- Presses a small ratchet pawl against a toothed rim, and brings it back after it has been lifted.
- Two per cutter, both alike: 40,000 a year.
- It stands on a fixed 2 mm pin, in a space 7 mm high.
- One end rests on a fixed wall that passes 1.65 mm from the pin's centre. Past the point nearest the pin, the wall runs flat for 4.5 mm in one place of use, where a rounded inner corner begins, and for 5.3 mm in the other.
- The other end presses on a round boss 5 mm across, on the pawl. The boss lies 7.5 mm from the pin in one place of use and 9.0 mm in the other.
- When fitted, the two ends stand at right angles.
- Force on the boss: 1 to 2 N, enough to seat a pawl of a few grams without making the ratchet stiff.
- The boss moves at every click, and by up to about 3 mm on release. The one at 7.5 mm also travels about 5 mm with its pawl at each full squeeze of the handle, out to 11.3 mm from the pin.
- Oil and grit.

With a pin to stand on and little room around it, a torsion coil fits best. I take 0.5 mm spring wire wound to a mean diameter of 2.8 mm. The index is 5.6, which coils well, and the 2.3 mm inside leaves 0.3 mm on the pin for the coil to tighten.

With 6.25 turns the rate is 206,000 × 0.5⁴/(64 × 2.8 × 6.25) = 11.5 N·mm per radian. Wound up by 50° at assembly, from legs 140° apart to the right angle, it gives 10 N·mm. The leg touches the two bosses 6.3 and 8.0 mm out from the pin, so it presses with 1.6 and 1.2 N. At the end of a full squeeze it touches the first boss 10.5 mm out. It's then wound up by 9° more, to 11.9 N·mm, and presses with 1.1 N.

The turns are pitched at 0.6 mm, so they don't rub, and the coil stands 4.25 mm high. The short leg is 4 mm, for the wall. The long one is 11 mm, so at the end of a squeeze it still reaches 0.5 mm past the point where it touches the first boss. It mustn't be made shorter. Both are straight, and one spring serves both pawls.

The part in CadQuery (millimetres):

```python
"""Pawl spring, drawn as fitted. The coil stands about z, with its long leg along x and its short leg along y.

Free, the coil is unwound by 50 degrees, and the legs stand 140 degrees apart. Coil it to that shape.
"""

import math

import cadquery as cq

PLAY = 0.1
WIRE = 0.5
COIL_R = 1.4
COIL_PITCH = 0.6
COIL_TURNS = 6.25
WALL_LEG = 4
PAWL_LEG = 11

coil = cq.Wire.makeHelix(COIL_PITCH, COIL_PITCH * COIL_TURNS, COIL_R).rotate(
    cq.Vector(0, 0, 0), cq.Vector(0, 0, 1), 180
)
coil_start = cq.Plane(
    origin=(-COIL_R, 0, 0), normal=(0, -2 * math.pi * COIL_R, COIL_PITCH)
)
spring = cq.Workplane(coil_start).circle(WIRE / 2).sweep(coil, isFrenet=True)

wall_leg = (
    cq.Workplane("XZ", origin=(-COIL_R, -PLAY, 0))
    .circle(WIRE / 2)
    .extrude(-(WALL_LEG + PLAY))
)
pawl_leg = (
    cq.Workplane("YZ", origin=(-PLAY, -COIL_R, COIL_PITCH * COIL_TURNS))
    .circle(WIRE / 2)
    .extrude(PAWL_LEG + PLAY)
)

result = spring.union(wall_leg).union(pawl_leg)
```
